Distances run outward from a flat pad on a servo motor's side; positions are from the pad's centre.
- Carries the power connector and gives its leads room to bend.
- Pad: about 48 square, machined and unpainted; four M4 threads, 14.5 from the centre, one towards each side. A 3 mm flat gasket lies between and needs 15% squeeze. The pad's middle is a pocket 39 square, into which a boss 9 wide runs from each side to its thread.
- Six leads of 2.2 mm come through the centre in a rubber grommet made for a 16 hole in a 2 mm panel. Its lip is 21 across.
- Connector: flange 44.5 square, four M3 screws 34.9 apart; on a gasket 0.85 thick when squeezed. Its back is 35 across, and its solder cups end 10 behind the flange. The flange may stand at most 46 from the pad.
- The box must be earthed through the pad.
- Coolant spray, IP65. 3,000 a year.

A small, thin-walled box with bosses suits pressure die casting, in A380. Only the contact faces, holes and threads are milled.

- Four feet, 2.55 high, stand round the screws. They stop the gasket at 15% squeeze and carry the clamping force metal to metal. Their soles and the screws' seats stay unpainted, which earths the box.
- The body is 27 long. Between solder cups and M4 heads, on lock washers, about 11 remains for the leads.
- The base is 48 square and tapers by 3° a side to 45.2, just larger than the connector's flange. Walls run from 2.4 at the mouth to 4.5 at the floor.
- The floor is 2 thick, to suit the grommet.
- Corner bosses take the M3 threads, 7.5 deep. They are cored from both ends to avoid thick metal, and the solid part left between keeps water out.

The model, in FreeCAD:

```python
"""Power box. z runs outward from the floor's underside, which stands 2.55 off the pad.

The feet's soles and the screws' seats are machined and stay bare, like the motor's pad: they earth the box.
"""

import math
import FreeCAD as App
import Part
from FreeCAD import Vector

QUARTERS = (0, 90, 180, 270)
BOX_STOCK = 0.6
PITCH = {3: 0.5, 4: 0.7, 6: 1, 8: 1.25}
CLEARANCE = {3: 3.4, 4: 4.5, 6: 6.6}
SQUEEZE = 0.15  # of the flat gaskets' thickness
BOX_W, BOX_L, BOX_CORNER, BOX_DRAFT = 48, 27, 4.5, 3
BOX_INSIDE, BOX_BOSS_D, BOX_FLOOR, BOX_FOOT_D = 40.5, 6, 2, 7.8
BOX_M = 4
BOX_SCREW_R = 14.5
BOX_CORE, BOX_SEAT = (5, 15), (8, 0.3)  # diameter and depth
BOX_GASKET_T = 3
GROMMET_HOLE = 16
BOX_FOOT_H = BOX_GASKET_T * (1 - SQUEEZE)
POWER_SHELL = dict(flange=44.5, holes=34.9, hole_d=3.7, thread=38.1, front=20.6, bore=32.5, rear=35)
SHELL_M = 3
SHELL_TAP = 7.5


def tan(angle):
    return math.tan(math.radians(angle))


def polar(r, angle, *z):
    return (r * math.cos(math.radians(angle)), r * math.sin(math.radians(angle)), *z)


def around(r, first, *z):
    """Four places on a circle."""
    return [polar(r, first + side, *z) for side in QUARTERS]


def square(pitch):
    return [(x * pitch / 2, y * pitch / 2) for x, y in ((1, 1), (-1, 1), (-1, -1), (1, -1))]


def outline(z, *corners):
    """A wire at height z through rounded right-angled corners (x, y, radius), repeated in each quarter."""
    points = []
    quarter = list(corners)
    for _ in QUARTERS:
        points += [(Vector(x, y, z), radius) for x, y, radius in quarter]
        quarter = [(-y, x, radius) for x, y, radius in quarter]
    arcs = []
    for i, (corner, radius) in enumerate(points):
        back = (points[i - 1][0] - corner).normalize()
        ahead = (points[(i + 1) % len(points)][0] - corner).normalize()
        middle = corner + (back + ahead) * (radius * (1 - math.sqrt(0.5)))
        arcs.append((corner + back * radius, middle, corner + ahead * radius))
    edges = []
    for i, arc in enumerate(arcs):
        edges.append(Part.Arc(*arc).toShape())
        edges.append(Part.LineSegment(arc[2], arcs[(i + 1) % len(arcs)][0]).toShape())
    return Part.Wire(edges)


def drill_depth(m, tap):
    return tap + 3 * PITCH[m]


def tapped_hole(m, tap):
    """A blind tapped hole, down from z = 0, with the tap drill's point."""
    core, deep = (m - PITCH[m]) / 2, drill_depth(m, tap)
    down = Vector(0, 0, -1)
    thread = Part.makeCylinder(m / 2, tap, Vector(0, 0, 0), down)
    drill = Part.makeCylinder(core, deep - tap, Vector(0, 0, -tap), down)
    point = Part.makeCone(core, 0, core * tan(20), Vector(0, 0, -deep), down)
    return thread.multiFuse([drill, point])


def box_outline(z):
    inset = z * tan(BOX_DRAFT)
    return outline(z, (BOX_W / 2 - inset, BOX_W / 2 - inset, BOX_CORNER - inset))


def room_outline(z):
    """The room's section, with a boss in each corner for the receptacle's screws."""
    inset = (BOX_L + BOX_STOCK - z) * tan(2)
    wall = BOX_INSIDE / 2 - inset
    boss = (POWER_SHELL["holes"] - BOX_BOSS_D) / 2 - inset
    return outline(
        z,
        (wall, boss, 2.2 - inset),
        (boss, boss, BOX_BOSS_D / 2 + inset),
        (boss, wall, 2.2 - inset),
    )


def box_casting():
    casting = Part.makeLoft([box_outline(0), box_outline(BOX_L)], True, True)
    # four feet locate the gasket and limit its squeeze
    foot_r = BOX_FOOT_D / 2
    feet = [
        Part.makeCone(foot_r - BOX_FOOT_H * tan(4), foot_r, BOX_FOOT_H, Vector(*place))
        for place in around(BOX_SCREW_R, 0, -BOX_FOOT_H)
    ]
    casting = casting.multiFuse(feet).removeSplitter()
    room = Part.makeLoft([room_outline(BOX_FLOOR), room_outline(BOX_L + BOX_STOCK)], True, True)
    casting = casting.cut(room)
    floor_edges = [e for e in casting.Edges if abs(e.CenterOfMass.z - BOX_FLOOR) < 0.01]
    casting = casting.makeFillet(0.8, floor_edges)
    # the bosses are cored
    d, depth = BOX_CORE
    for x, y in square(POWER_SHELL["holes"]):
        casting = casting.cut(Part.makeCone(d / 2, d / 2 - depth * tan(3), depth, Vector(x, y, 0)))
    return casting


box = box_casting()
box = box.cut(Part.makeCylinder(GROMMET_HOLE / 2, BOX_FLOOR))
for x, y in around(BOX_SCREW_R, 0):
    box = box.cut(Part.makeCylinder(CLEARANCE[BOX_M] / 2, BOX_FLOOR + BOX_FOOT_H, Vector(x, y, -BOX_FOOT_H)))
    box = box.cut(Part.makeCylinder(BOX_SEAT[0] / 2, BOX_SEAT[1], Vector(x, y, BOX_FLOOR - BOX_SEAT[1])))
shell_hole = tapped_hole(SHELL_M, SHELL_TAP)
for x, y in square(POWER_SHELL["holes"]):
    box = box.cut(shell_hole.translated(Vector(x, y, BOX_L)))

result = box
Part.show(result)
```
